- Carries a linear guide beside the column of a tool arm.
- Datum: column axis x = 0, mid-height y = 0, inner face z = 0.
- Sleeve on the column: a seat 45.05 high with four M4 threads on a 28 mm square. Two notches leave 23.96 mm between them for locating lengthwise.
- The same mounting is needed with the plate 85 and 170 mm further back.
- A rope eye takes an M4 screw at 30 mm behind the column in each position.
- Guide carriage, 44 wide, on the outer face: four M5 threads on 36 x 32, centred at x = 281.
- A stop's foot, 16 x 36 x 6 with its upright corners chamfered by 1, is let in flush from x = 238, with M4 threads at x = 246.5, y = ±10.
- A rubber buffer meets the front end at x = 320.
- Loads: 107 N m in the plate's plane, 20 N m across it, 2.1 kN blows on the stop, 13 mm off the face.
- Yearly need: 150.

The plate is drawn 6061 flat bar, sawn and milled all round to 360 x 45 x 12. The 45 mm height covers the carriage and fits the seat with 0.05 mm of play, so the seat's shoulders carry the in-plane moment.

Thickness is settled at the stop's pocket. It is 6 mm deep with 0.1 mm of play a side, and with the screw holes it leaves W of about 296 mm³. There 20 N m gives 68 MPa, and a blow about 156, against a yield of 240.

Three stations, 85 mm apart, each have four counterbored M4 holes and two holes for 4 mm dowels, 28 apart. The dowels' inner sides stand 24 mm apart and straddle the seat. M4 threads 30 mm either side of each station take the rope eye.

The M5 heads sink in from the inner face, and leave 1.75 mm to the edges. Corners have 5 mm chamfers, and rims are broken by 0.3 for the hand.

CAD program (FreeCAD, mm):

```python
"""Side plate. z = 0 is the face that lies on the sleeve."""

import FreeCAD as App
import Part
from FreeCAD import Vector

CLEAR = {3: 3.4, 4: 4.5, 5: 5.5, 6: 6.6, 8: 9.0}
CBORE = {3: (6, 3.5), 4: (8, 4.4), 5: (9.5, 5.4), 6: (11, 6.5), 8: (14, 9)}
PRESS = 0.02
EDGE_BREAK = 0.3  # on cut edges and hole mouths that a hand meets
PLATE_L, PLATE_H, PLATE_T, PLATE_CORNER = 360, 45, 12, 5
PLATE_REAR = -40
STATIONS = [85 * k for k in range(3)]
SQUARE = 28  # screw pattern of the stations
ANCHOR_X = 30  # rope anchor holes, either side of each station
PLATE_DOWEL_D = 4
CARRIAGE_X = 281
CARRIAGE_L = 74
CARRIAGE_PITCH = (36, 32)
REACH_STOP_T, REACH_STOP_W, CAP_GAP = 4, 36, 2  # between O-ring and carriage: it leads the blow into the side plate, and stands clear of the plastic cap
FOOT_L, FOOT_T, FOOT_PLAY, FOOT_POCKET_CORNER = 16, 6, 0.1, 1.6  # its foot lies under the cap, in a pocket whose front wall takes the thrust
FOOT_SCREWS = [(8.5, side * 10) for side in (-1, 1)]  # two M4 from behind the plate
REACH_STOP_X = CARRIAGE_X - CARRIAGE_L / 2 - CAP_GAP - REACH_STOP_T  # the O-ring meets this face, a little behind the carriage's end
SQUARE_HOLES = [(i * SQUARE / 2, j * SQUARE / 2) for i in (-1, 1) for j in (-1, 1)]
CARRIAGE_HOLES = [(i * CARRIAGE_PITCH[0] / 2, j * CARRIAGE_PITCH[1] / 2) for i in (-1, 1) for j in (-1, 1)]


def upright_edges(shape):
    return [e for e in shape.Edges if e.BoundBox.ZLength > 1]


def hole(x, y, d):
    return Part.makeCylinder(d / 2, PLATE_T, Vector(x, y, 0))


plate = Part.makeBox(PLATE_L, PLATE_H, PLATE_T, Vector(PLATE_REAR, -PLATE_H / 2, 0))
plate = plate.makeChamfer(PLATE_CORNER, upright_edges(plate))

cuts = []
for x in STATIONS:
    for dx, dy in SQUARE_HOLES:
        cuts.append(hole(x + dx, dy, CLEAR[4]))
        d, depth = CBORE[4]
        cuts.append(Part.makeCylinder(d / 2, depth, Vector(x + dx, dy, PLATE_T - depth)))
    for side in (-1, 1):
        cuts.append(hole(x + side * SQUARE / 2, 0, PLATE_DOWEL_D - PRESS))
        cuts.append(hole(x + side * ANCHOR_X, 0, 4))  # M4

for dx, dy in CARRIAGE_HOLES:
    cuts.append(hole(CARRIAGE_X + dx, dy, CLEAR[5]))
    d, depth = CBORE[5]
    cuts.append(Part.makeCylinder(d / 2, depth, Vector(CARRIAGE_X + dx, dy, 0)))

pocket = Part.makeBox(
    FOOT_L + 2 * FOOT_PLAY,
    REACH_STOP_W + 2 * FOOT_PLAY,
    FOOT_T,
    Vector(REACH_STOP_X - FOOT_PLAY, -REACH_STOP_W / 2 - FOOT_PLAY, PLATE_T - FOOT_T),
)
cuts.append(pocket.makeFillet(FOOT_POCKET_CORNER, upright_edges(pocket)))
for dx, dy in FOOT_SCREWS:
    cuts.append(hole(REACH_STOP_X + dx, dy, CLEAR[4]))

for tool in cuts:
    plate = plate.cut(tool)

rims = [e for e in plate.Edges
        if e.BoundBox.ZLength < 0.01 and min(abs(e.CenterOfMass.z), abs(e.CenterOfMass.z - PLATE_T)) < 0.001]
result = plate.makeChamfer(EDGE_BREAK, rims)
Part.show(result)
```
